The lid seals a drone's sliding battery case and carries its plug. Take the cell block's centre and the case's rim as datum, with y the way the pack slides in. The case has 1.6 mm walls: a hexagon 148.3 mm across flats with 14.4 mm corners, plus a front 130 mm wide that ends on a 110 mm radius. Bosses for 2.9 mm screws lie at (±71, 0), (±35.5, 61.5) and (±60.5, -78).

A protection board, 80 x 56 x 8 mm and centred at y = -64, stands on the rim's level, with 6 mm leads on top. The plug faces +y, centred 12.6 mm up. Its body is 26 x 8 mm, its screws are 22 mm to either side, and its flange's back sits at y = -16.8. The bay's roof is 4.6 mm above the rim behind y = -12, and 20.8 mm in front. Spray reaches the front. Quantity: 60 a year.

The bay's stepped roof gives the shape: a low deck at the back and a hood over the board in front. With a plug window and screw bosses as well, that is a piece for PA12 powder printing.

The deck is 2.6 mm thick. Screw heads sink 1 mm into it and bear on the 1.6 mm left. At the four deck screws, round 6 mm sinks would leave a skin of only 0.16 mm at the lid's edge, too thin to print, so these sinks are open to the side at their full width. Two rails, 50 mm to either side, rise to 4.2 mm above the rim and slide under the roof with 0.4 mm to spare.

The hood has 1.6 mm walls and is 20.4 mm high. Its inside reaches 18.8 mm, enough for the board and the leads on it. Its rear face at y = -16.8 has a 28 x 10 mm window for the plug and a screw pilot on each side, in 7 mm bosses.

A lip 2 mm thick reaches 2.5 mm down inside the case's wall with 0.2 mm of play. It locates the lid and backs the sealant.

The case has no vent, and a lithium-ion cell that fails gives off litres of gas, which can burst a sealed pack. So the hood's rear face has a 10 mm hole, 38 mm to one side and 11 mm above the rim, under a stick-on membrane vent 16 mm across that keeps water out and gives way to pressure. The 4.8 mm between this face and the roof's step leaves the membrane room to lift.

The part in FreeCAD (millimetres):

```python
"""Battery lid. A low deck with two rails, which passes under the socket, and a hood over the protection board.
The origin is on the cell block's axis, 86.4 below the case's rim."""

import math
import FreeCAD as App
import Part
from FreeCAD import Vector

play = 0.2  # a side, where sintered nylon or raw tube makes a fit
drum_d = 220
floor_z = 5
floor_t = 4
floor_top = floor_z + floor_t
cell_l = 70.2
cell_pitch = 23
bus_t = 0.5
pack_angle = 270
case_r = 14.4
case_t = 1.6
case_front_half = 65
case_boss_r, case_boss_d, front_screws = 71, 7, [(-60.5, -78), (60.5, -78)]
pad_t = 3
bay_t = 1.6
bay_step_y = -12
bay_floor = floor_top + bay_t
cell_z = bay_floor + case_t + bus_t
pad_z = cell_z + cell_l + bus_t
case_top = pad_z + pad_t
lid_top, lid_t, lid_lip, lid_lip_t, lid_rail_h, lid_rail_x = case_top + case_t, 2.6, 2.5, 2, 2.6, 50  # the screws bear on lid_top
pack_plug_z = 99
pack_plug_size = (26, 8)
pack_plug_flange = (52, 15, 2)
pack_plug_screw = 22
plug_seal_gap = 2.8
hood_y, hood_top = bay_step_y - plug_seal_gap - pack_plug_flange[2], pack_plug_z + 7.8
vent_x, vent_z, vent_d = 38, 11, 10  # hole under a stick-on membrane vent, 16 across; its height is from the case's rim
TAPPING_PILOT = 2.3
DOWN = Vector(0, 0, -1)
INWARD = Vector(0, -1, 0)


def polar(r, angle):
    return r * math.cos(math.radians(angle)), r * math.sin(math.radians(angle))


def circle_of(r, count, start=0):
    return [polar(r, start + k * 360 / count) for k in range(count)]


def rounded(points, r, z=0):
    """All that lies within r of the polygon through these points."""
    corners = [Vector(x, y, 0) for x, y in points]
    face = Part.Face(Part.makePolygon(corners + corners[:1])).makeOffset2D(r)
    return face.translated(Vector(0, 0, z))


def pack_hexagon(r, z=0, angle=pack_angle):
    return rounded(circle_of(3 * cell_pitch, 6, angle), r, z)


def drill(d, depth, places, way=DOWN):
    """Cylinders that start at these places and go depth along way."""
    return [Part.makeCylinder(d / 2, depth, place, way) for place in places]


def at_height(points, z):
    return [Vector(x, y, z) for x, y in points]


deck_screws = circle_of(case_boss_r, 6)[:4]


def pack_plan(inset, z, height, rear=drum_d / 2):
    """The hexagon round the cells, and a front that lies flush with the drum; no further back than rear."""
    half = case_front_half - inset
    front = Part.makeBox(2 * half, drum_d, height, Vector(-half, -drum_d, z))
    front = front.common(Part.makeCylinder(drum_d / 2 - inset, height, Vector(0, 0, z)))
    plan = front.fuse(pack_hexagon(case_r - inset, z).extrude(Vector(0, 0, height)))
    limit = Part.makeBox(drum_d, 2 * drum_d, height, Vector(-drum_d / 2, rear - inset - 2 * drum_d, z))
    return plan.common(limit).removeSplitter()


def plug_screws(y):
    return [Vector(side * pack_plug_screw, y, pack_plug_z) for side in (-1, 1)]


def plug_window(y):
    w, d, h = pack_plug_size[0] + 2, 4 * bay_t, pack_plug_size[1] + 2
    return Part.makeBox(w, d, h, Vector(-w / 2, y - d / 2, pack_plug_z - h / 2))


def screw_sink(angle):
    """A slot that starts round a deck screw and runs out over the lid's side."""
    r, end = 3, 1.1 * case_boss_r
    a, b = Vector(case_boss_r, r, lid_top), Vector(case_boss_r, -r, lid_top)
    arc = Part.Arc(a, Vector(case_boss_r - r, 0, lid_top), b).toShape()
    sides = Part.makePolygon([b, Vector(end, -r, lid_top), Vector(end, r, lid_top), a])
    slot = Part.Face(Part.Wire([arc] + sides.Edges)).extrude(Vector(0, 0, lid_t))
    return slot.rotated(Vector(0, 0, 0), Vector(0, 0, 1), angle)


ledge = case_t + play + lid_lip_t

lid = pack_plan(0, case_top, hood_top - case_top, hood_y)
rear_edge = [e for e in lid.Edges
             if abs(e.CenterOfMass.y - hood_y) < 0.01 and abs(e.CenterOfMass.z - hood_top) < 0.01]
lid = lid.makeChamfer(0.8, rear_edge)
lid = lid.fuse(pack_plan(0, case_top, lid_t)).removeSplitter()

lip = pack_plan(case_t + play, case_top - lid_lip, lid_lip)
lip = lip.cut(pack_plan(ledge, case_top - lid_lip, lid_lip))
lip = lip.cut(drill(case_boss_d + 1, lid_lip, at_height(deck_screws + front_screws, case_top)))
lid = lid.fuse(lip).removeSplitter()

rails = [Part.makeBox(2, case_boss_r - 2, lid_rail_h, Vector(side * lid_rail_x - 1, hood_y, lid_top))
         for side in (-1, 1)]
lid = lid.fuse(rails).removeSplitter()

hollow = pack_plan(case_t, lid_top, hood_top - case_t - lid_top, hood_y)
hollow = hollow.fuse(pack_plan(ledge, case_top, case_t, hood_y)).removeSplitter()
hollow = hollow.cut(drill(9, hood_top - case_top, at_height(front_screws, hood_top)))
hollow = hollow.cut(drill(case_boss_d, 10, plug_screws(hood_y), INWARD))
lid = lid.cut(hollow).removeSplitter()

lid = lid.cut(drill(6, hood_top - lid_top, at_height(front_screws, hood_top)))
lid = lid.cut([screw_sink(k * 60) for k in range(len(deck_screws))])  # the deck screws' sinks are open to the side
lid = lid.cut(drill(3.2, case_t, at_height(deck_screws + front_screws, lid_top)))
lid = lid.cut(drill(TAPPING_PILOT, 8.5, plug_screws(hood_y), INWARD))
lid = lid.cut(plug_window(hood_y))
lid = lid.cut(drill(vent_d, 2 * case_t, [Vector(vent_x, hood_y, case_top + vent_z)], INWARD))

result = lid.removeSplitter()
Part.show(result)
```
